This is the base of a removable equipment box that rides on a robot. Place the datum on the tops of two rails, midway between them; x is sideways and y rearward. The rails run at x ±116 and have 6 mm T-slots for M5: the front pair of fixings, at y -160, slides in with the box, and the rear pair must be reached with the box closed, behind a panel at y 125. The box's side sheets have their inner faces at x ±148.5, with M4 screws at y -160 and 60, 36 mm up. The front sheet's outer face is at y -205. Four rubber mounts with M4 studs, at x ±60, y -178 and 95, carry the electronics. The whole box weighs up to 10 kg and sees vibration and drips. 300 a year.

The closed box must come off with few screws, so the rear fixings belong outside it. I let the floor run out under the rear panel in two feet, 18 mm wide, with M5 holes at y 137. At the front, the M5 holes hold sliders that stay on the floor and simply enter the rails.

It is one piece of 2 mm 5052, laser cut and folded. At 300 a year that needs no special tool, and the feet come free with the outline. Left and right edges turn up 46 mm, which stiffens the floor lengthwise and puts metal behind the side screws. Over their outsides they measure 297 mm, just the room between the side sheets.

The side screws and rubber mounts go into M4 clinch nuts, so that no loose nut has to be held during assembly. The upturned edges stop 20 mm short of each end, clear of the corners. Powder coating covers the sheet.

CAD program (build123d, mm):

```python
"""Box floor. Here z counts from the ground under the robot: the rails' tops, on which the brief has its datum, lie at z 245 (BOX_Z)."""

import math
from build123d import *

DECK_Z = 230
SHEET = 2
RAIL_X = 116
RAIL_H = 15
BOX_W = 300
BOX_FRONT = -205
BOX_REAR = 125
SKIN = 1.5
BOX_Z = DECK_Z + RAIL_H
SLIDER_Y, FOOT_Y, FOOT_W = -160, 137, 18  # the box slides onto its rails, and two feet behind it are screwed down
CLEAR = {3: 3.4, 4: 4.5, 5: 5.5}
CLINCH = {3: (4.2, 6.3, 1.5), 4: (5.4, 7.9, 2), 5: (6.4, 8.7, 2)}  # hole, body, height
UP = (0, 0, 1)
LEFT = (1, 0, 0)
HANGING = (Align.CENTER, Align.CENTER, Align.MAX)


def sin(degrees):
    return math.sin(math.radians(degrees))


def tan(degrees):
    return math.tan(math.radians(degrees))


def seat(point, way):
    """A place whose z axis points out of the work, as a screw's head does."""
    return Location(Plane(point, z_dir=way))


def both_sides(spots):
    """Seats at the given (point, way) on the left, and at their images on the right."""
    return [seat((s * p[0], p[1], p[2]), (s * w[0], w[1], w[2])) for s in (1, -1) for p, w in spots]


SIDE_SCREWS = both_sides([((BOX_W / 2, y, 281), LEFT) for y in (-160, 60)])
SLIDER_SCREWS, FOOT_SCREWS = (both_sides([((RAIL_X, y, BOX_Z + SHEET), UP)]) for y in (SLIDER_Y, FOOT_Y))
BOX_SCREWS = SLIDER_SCREWS + FOOT_SCREWS
BUFFERS = both_sides([((60, y, BOX_Z + SHEET), UP) for y in (-178, 95)])


def rounded(points):
    """The corners (x, y) or (x, y, radius) of a closed outline as (start, middle, end) of their arcs."""
    corners = []
    for before, here, after in zip(points[-1:] + points[:-1], points, points[1:] + points[:1]):
        p = Vector(*here[:2])
        if len(here) == 2:
            corners.append((p, None, p))
            continue
        u, v = (Vector(*before[:2]) - p).normalized(), (Vector(*after[:2]) - p).normalized()
        half = u.get_angle(v) / 2
        corners.append((p + u * (here[2] / tan(half)), p + (u + v).normalized() * (here[2] / sin(half) - here[2]), p + v * (here[2] / tan(half))))
    return corners


def outline(points, plane=Plane.XY):
    """A face on the plane through the points; a third number rounds that corner."""
    corners, edges = rounded(list(points)), []
    for (start, middle, end), following in zip(corners, corners[1:] + corners[:1]):
        if middle is not None:
            edges.append(Edge.make_three_point_arc(start, middle, end))
        if (following[0] - end).length > 1e-6:
            edges.append(Edge.make_line(end, following[0]))
    return plane * Face(Wire(edges))


def symmetric(half):
    return list(half) + [(-p[0], *p[1:]) for p in reversed(half)]


def pad(points, plane, height, mode=Mode.ADD):
    extrude(outline(points, plane), amount=height, dir=plane.z_dir, mode=mode)


def bend(flat, a, b, angle, t, r):
    """Bends sheet along the edge from a to b of a flat, up for a positive angle; gives the plane of the flange, which lies to the edge's left."""
    a, b, up = flat.from_local_coords(a), flat.from_local_coords(b), flat.z_dir
    along = (b - a).normalized()
    axis = Axis(a + up * (t + r), along) if angle > 0 else Axis(a - up * r, -along)
    revolve(Face(Wire.make_polygon([a, b, b + up * t, a + up * t])), axis, abs(angle))
    turned = lambda v: v.rotate(Axis((0, 0, 0), axis.direction), abs(angle))
    return Plane(axis.position + turned((a + b) / 2 - axis.position), along, turned(up))


def drill(seats, d, depth, start=0):
    """Holes under the seats, from start to start + depth below them."""
    with Locations(*[s * Pos(0, 0, -start) for s in seats]):
        Cylinder(d / 2, depth, align=HANGING, mode=Mode.SUBTRACT)


def level(z):
    return Plane.XY.offset(z)


x, floor, (front, rear) = BOX_W / 2 - SKIN - 2 * SHEET, level(BOX_Z), (BOX_FRONT + 4, BOX_REAR - 4)
half = (rear - front) / 2 - 20
middle, toe = (front + rear) / 2, FOOT_Y + FOOT_W / 2
foot = [(RAIL_X + FOOT_W / 2, rear, 2), (RAIL_X + FOOT_W / 2, toe, 4), (RAIL_X - FOOT_W / 2, toe, 4), (RAIL_X - FOOT_W / 2, rear, 2)]
with BuildPart() as plate:
    pad(symmetric([(x - 3, front, 2), (x - 3, middle - half), (x, middle - half), (x, middle + half), (x - 3, middle + half), (x - 3, rear, 2)] + foot), floor, SHEET)
    for s in (1, -1):
        side = bend(floor, (s * x, middle + s * half), (s * x, middle - s * half), 90, SHEET, SHEET)
        pad([(-half, 0), (half, 0), (half, 42, 4), (-half, 42, 4)], side, SHEET)
    drill(SIDE_SCREWS, CLINCH[4][0], SHEET, SKIN)
    drill(BOX_SCREWS, CLEAR[5], SHEET)
    drill(BUFFERS, CLINCH[4][0], SHEET)

result = plate.part
```
